The click of a rotary encoder comes from this spring, which sits between a fixed ceiling and a ridged rotor and also holds the rotor down.

Heights are measured down from the ceiling.

- Rotor: 30 radial ridges between 3.4 and 4.3 mm radius, 38° flanks, crests 0.61 mm down. At 3.85 mm radius the flanks meet 0.9 mm down.
- Torque 5 to 20 mN·m, with balanced load on the rotor.
- Two fixed 0.8 mm pegs, 4.5 mm either side of the axis, pass through it. Their 1.5 mm heads begin 0.3 mm down and must not clamp it.
- Room: 9.6 mm round, with two bays 2.3 mm wide reaching 5.3 mm from the axis at the pegs.
- A 5.05 mm washer moves through the middle, to 0.9 mm down.
- 900,000 lifts over a ridge, in grease, 0 to 60 °C.
- 3,000,000 a year.

With under 1 mm of height, the spring has to be a flat strip working in bending. It is a ring, 9.4 mm across, folded along the line of the pegs. The fold lies on the ceiling and each half slopes down 3.9° to one nose, so the two loads balance about the axis.

Hard 301 stainless, 0.10 mm thick, is chosen for the 900,000 lifts. I estimate 970 MPa at the fold on a crest, to be tested. Each half is formed 6° further than it sits, which gives 0.4 mm of preload and an estimated 0.8 N in a valley.

The slope is steepest as the noses leave a valley: 2 × 0.8 × tan 38° × 3.85 mm = 4.8 mN·m, plus friction.

Each nose is a V bent right across the ring, so the strip is not stretched. Its sides stand at 40°, just steeper than the ridges, so the rounded tip seats on both flanks. A 5.6 x 6.0 mm window clears the washer, and ears carry the 0.85 mm peg holes.

The model, in CadQuery:

```python
"""Detent spring, drawn as it sits in a valley, not as formed. Heights run upward here, with the ceiling at z = 5.1."""

import cadquery as cq
from math import atan, cos, degrees, radians, tan

body_h = 6.4
recess_d = 9.8
ceiling_z = 5.1
peg_hole_d = 0.85
ridge_radii = (3.4, 4.3)
flank = 38
valley_z = 4.2
leaf_t, leaf_r, leaf_d, leaf_window = 0.1, 1.0, 9.4, (5.6, 6.0, 1.0)
ear_w, ear_x, leaf_peg_r = 2.0, 5.2, 4.5
nose_h, nose_angle, nose_bend_r = 0.4, 40, 4 * leaf_t  # each nose is a V, bent across the ring, that lies along a valley
nose_r, nose_tip_r = sum(ridge_radii) / 2, nose_bend_r + leaf_t
nose_z = valley_z + nose_tip_r * (1 / cos(radians(flank)) - 1)  # seated on both flanks
leaf_z, leaf_slope = ceiling_z - leaf_t / 2, degrees(atan((ceiling_z - leaf_t - nose_h - nose_z) / nose_r))
leaf_tip_z = leaf_z - recess_d / 2 * tan(radians(leaf_slope))
leaf_path = [(-recess_d / 2, leaf_tip_z), (0, leaf_z), (recess_d / 2, leaf_tip_z)]
vee_h = nose_h + (nose_bend_r + leaf_t / 2) * (1 / cos(radians(nose_angle)) - 1)
vee_x = vee_h / tan(radians(nose_angle))
nose_path = [(-2 * vee_x, 0), (-vee_x, 0), (0, -vee_h), (vee_x, 0), (2 * vee_x, 0)]


def strip(side, path, thickness, radius):
    """Side view of a strip bent along a path."""
    points = [cq.Vector(x, y, 0) for x, y in path]
    # out along one face of the strip and back along the other
    for way in (points, points[::-1]):
        steps = [(b - a).normalized() for a, b in zip(way, way[1:])]
        offsets = [cq.Vector(-s.y, s.x, 0) * (thickness / 2) for s in steps]
        start, end = way[0] + offsets[0], way[-1] + offsets[-1]
        side = side.lineTo(start.x, start.y) if side.ctx.pendingEdges else side.moveTo(start.x, start.y)
        for i, corner in enumerate(way[1:-1]):
            setback = (radius + thickness / 2) * tan(steps[i].getAngle(steps[i + 1]) / 2)
            bend_start = corner - steps[i] * setback + offsets[i]
            bend_end = corner + steps[i + 1] * setback + offsets[i + 1]
            side = side.lineTo(bend_start.x, bend_start.y).tangentArcPoint(bend_end, relative=False)
        side = side.lineTo(end.x, end.y)
    return side.close()


def leaf_plan():
    """A ring with an ear on each side and a nose at front and back; it is narrowest between them."""
    length, width, corner_r = leaf_window
    window = cq.Workplane("XY").rect(length, width).extrude(body_h).edges("|Z").fillet(corner_r)
    pegs = cq.Workplane("XY").pushPoints([(-leaf_peg_r, 0), (leaf_peg_r, 0)]).circle(peg_hole_d / 2).extrude(body_h)
    return (
        cq.Workplane("XY")
        .circle(leaf_d / 2)
        .extrude(body_h)
        .union(cq.Workplane("XY").slot2D(2 * ear_x, ear_w).extrude(body_h))
        .cut(window)
        .cut(pegs)
    )


nose = strip(cq.Workplane("XZ", origin=(0, 1.5 * nose_r, 0)), nose_path, leaf_t, nose_bend_r).extrude(nose_r)
gap = cq.Workplane("XY", origin=(0, nose_r, 0)).box(4 * vee_x, nose_r, 2 * leaf_t)
halves = [
    cq.Location((0, 0, 0), (0, 0, 1), turn) * cq.Location((0, 0, leaf_z), (1, 0, 0), -leaf_slope)
    for turn in (0, 180)
]

spring = strip(cq.Workplane("YZ", origin=(-ear_x, 0, 0)), leaf_path, leaf_t, leaf_r).extrude(2 * ear_x)
for half in halves:
    spring = spring.cut(cq.Workplane(obj=gap.val().moved(half)))
    spring = spring.union(cq.Workplane(obj=nose.val().moved(half)))

result = spring.intersect(leaf_plan())
```
